The fixed pivot of a belt tensioner, through which its single mounting bolt passes. Take z from the front face, engine side negative.

Outside, a plastic bushing runs on it: 15° half angle, 24.78 mm radius at z = 0, from z -0.5 to -44.5. Behind, it is fixed in an aluminium base with a 17.00 mm bore from z -46 to -58; the base's hub offers a flat of 13 mm radius at z -46, and behind the bore there is free room of 10.5 mm radius to z -63.

In front it holds a steel washer, 31 mm across and 3 mm thick, with its rear face at z -14.5; the washer must not fall out. On that sits an M11 bolt with a 24 mm flange and a 16 mm hexagon, 10 mm high, driven by a socket wrench.

The bolt clamps with 23 kN. Before it is fitted, the part alone must hold 520 N of forward thrust and 6 N m. 100,000 a year.

The running taper is a natural draft, so the part is die cast in A380. Spigot and shoulder are turned true to the taper afterwards.

The shoulder at z -46 carries the clamping into the base: 23 kN on 234 mm² is about 98 MPa. The spigot behind it is 17.05 mm, 0.05 mm tight, and three stakes spread its end 0.8 mm over the back of the bore. Press fit and stakes hold the thrust until the bolt does.

A dish of 20.25 mm radius lets the wrench in and sinks the bolt's head below the face. The washer lies in a 31.7 mm recess, and three tabs staked from the ledge reach over its edge.

Six pockets under the washer keep the casting from being one thick lump. The tube and ribs left between them carry the bolt at about 90 MPa. The bolt's hole is 11.8 mm at its narrowest and widens both ways, so that two core pins can draw.

The model, in FreeCAD:

```python
"""Pivot cone."""

import FreeCAD as App
import Part
from FreeCAD import Vector
from math import asin, cos, degrees, radians, sin, tan

cone_r, dish_r, dish_depth, ledge_r, ledge_z = 24.75, 20.25, 8, 17, -10.5
cone_angle = 15
cone_end = -46
bolt_hole, throat_z = 11.8, -24
tube_r, cone_cells, cone_floor = 10, 6, -29
spigot_d, spigot_tight, spigot_end = 17, 0.05, -60  # pressed into the base
stakes, stake_z, stake_w, stake_reach, stake_dent = 3, -58, 5, 0.8, 1.3  # and staked behind it
notch_a, notch_w, notch_r, notch_depth = 35, 7, 22.5, 5.5
mark_a, mark_d, plate_a, plate_span, mark_depth = -24, 3.6, -62, 22, 0.2
tabs, tab_a, tab_w, tab_h, tab_reach = 3, 18, 2.5, 0.7, 1.1
washer_d = 31
washer_t = 3
washer_z = -14.5


def on_cone(r, z):
    """The point at z of the pivot's taper that has radius r at the front face, z = 0."""
    return r + z * tan(radians(cone_angle)), z


def outline(*corners):
    """A polygon; a third number rounds that corner."""
    points = [Vector(c[0], c[1], 0) for c in corners]
    bends = []
    for i, c in enumerate(corners):
        point = points[i]
        if len(c) == 3:
            radius = c[2]
            back = (points[i - 1] - point).normalize()
            ahead = (points[(i + 1) % len(points)] - point).normalize()
            half = back.getAngle(ahead) / 2
            middle = (back + ahead).normalize()
            trim = radius / tan(half)
            bends.append([
                point + back * trim,
                point + middle * (radius / sin(half) - radius),
                point + ahead * trim,
            ])
        else:
            bends.append([point])
    edges = []
    for bend, following in zip(bends, bends[1:] + bends[:1]):
        if len(bend) == 3:
            edges.append(Part.Arc(*bend).toShape())
        edges.append(Part.LineSegment(bend[-1], following[0]).toShape())
    return Part.Wire(edges)


def sector(inner, outer, start, end, corner=0, inset=0):
    """A ring's sector, with all its sides moved in by the inset."""

    def polar(r, angle):
        return Vector(r * cos(radians(angle)), r * sin(radians(angle)), 0)

    def bend(ring, out, edge, way):
        """A corner's points on the ring, halfway and on the straight side."""
        r = ring - out * corner
        angle = edge + way * degrees(asin(corner / r))
        to_ring, to_side = polar(out, angle), polar(1, edge - way * 90)
        halfway = (to_ring + to_side).normalize()
        return [polar(r, angle) + d * (corner - inset) for d in (to_ring, halfway, to_side)]

    a, b = bend(outer, 1, start, 1), bend(outer, 1, end, -1)
    c, d = bend(inner, -1, end, -1), bend(inner, -1, start, 1)
    middle = (start + end) / 2
    curves = [
        Part.Arc(a[0], polar(outer - inset, middle), b[0]),
        Part.LineSegment(b[2], c[2]),
        Part.Arc(c[0], polar(inner + inset, middle), d[0]),
        Part.LineSegment(d[2], a[2]),
    ]
    if corner:
        bends = [Part.Arc(*b), Part.Arc(*c[::-1]), Part.Arc(*d), Part.Arc(*a[::-1])]
        curves = [curve for pair in zip(curves, bends) for curve in pair]
    return Part.Wire([curve.toShape() for curve in curves])


def turned(*corners):
    """A solid of revolution about z, from (r, z) corners."""
    profile = outline(*corners).rotated(Vector(0, 0, 0), Vector(1, 0, 0), 90)
    return Part.Face(profile).revolve(Vector(0, 0, 0), Vector(0, 0, 1), 360)


def drafted(plan, start, end, angle, rounded=0):
    """A plan drawn down z from start to end, narrowing by the draft; its far edge may be rounded."""
    inset = (start - end) * tan(radians(angle))
    near = plan(0).translated(Vector(0, 0, start))
    far = plan(inset).translated(Vector(0, 0, end))
    body = Part.makeLoft([near, far], True, True)
    if rounded:
        edges = [e for e in body.Edges if all(abs(v.Z - end) < 1e-5 for v in e.Vertexes)]
        body = body.makeFillet(rounded, edges)
    return body


def around(body, count, start=0):
    """Copies of a body, turned about z."""
    return [
        body.rotated(Vector(0, 0, 0), Vector(0, 0, 1), start + i * 360 / count)
        for i in range(count)
    ]


def blocks(r, z, count, start, length, width, height):
    """Boxes around z that reach outward from radius r and up from z."""
    return around(Part.makeBox(length, width, height, Vector(r, -width / 2, z)), count, start)


staked = True

recess_r, side = washer_d / 2 + 0.35, notch_w / 2
spigot, hole, stake_h = (spigot_d + spigot_tight) / 2, bolt_hole / 2, (stake_z - spigot_end) / 2


def pocket(inset):
    return sector(tube_r, recess_r - 1, 8, 360 / cone_cells - 8, 2, inset)


def notch(inset):
    near, far, half, corner = recess_r + inset, notch_r - inset, side - inset, 1.2 - inset
    return outline((near, -half), (far, -half, corner), (far, half, corner), (near, half))


# spigot with its lead-in, shoulder, taper, dish, the washer's seat and the bolt's hole
cone = turned(
    (hole + 0.55, spigot_end), (spigot - 0.3, spigot_end), (spigot, spigot_end + 1), (spigot, cone_end, 0.4),
    on_cone(cone_r, cone_end), (cone_r, 0), (dish_r, 0, 0.5), (dish_r - 1.8, -dish_depth), (ledge_r, ledge_z),
    (recess_r + 0.2, ledge_z), (recess_r, washer_z, 0.3), (hole + 1.2, washer_z), (hole + 0.85, throat_z),
    (hole + 0.6, throat_z - 0.3), (hole, cone_end),
)

# pockets under the washer
cone = cone.cut(around(drafted(pocket, washer_z, cone_floor, 2.5, 1), cone_cells))
cone = cone.cut(around(drafted(notch, 0, -notch_depth, 5), 2, notch_a))

# marks of the die in its face
mark = Part.makeCylinder(mark_d / 2, 2 * mark_depth, Vector((dish_r + cone_r + 0.4) / 2, 0, -mark_depth))
cone = cone.cut(around(mark, 2, mark_a))
plate = sector(dish_r + 0.9, cone_r - 0.6, plate_a, plate_a + plate_span)
cone = cone.cut(Part.Face(plate).extrude(Vector(0, 0, -mark_depth)))

if staked:
    # dents in the ledge push tabs over the washer
    tab_r, tab_z = recess_r - tab_reach, washer_z + washer_t
    cone = cone.fuse(blocks(tab_r, tab_z, tabs, tab_a, tab_reach + 0.5, tab_w, tab_h))
    cone = cone.cut(blocks(tab_r, tab_z + tab_h, tabs, tab_a, tab_reach + 1.2, tab_w, 1))
    # dents in the spigot's end push tabs behind the base
    stake_r, stake_l = spigot - stake_dent, stake_dent + stake_reach
    cone = cone.cut(blocks(stake_r, spigot_end, stakes, 0, stake_l, stake_w, stake_h))
    cone = cone.fuse(blocks(stake_r, spigot_end + stake_h, stakes, 0, stake_l, stake_w, stake_h))

result = cone.removeSplitter()
Part.show(result)
```
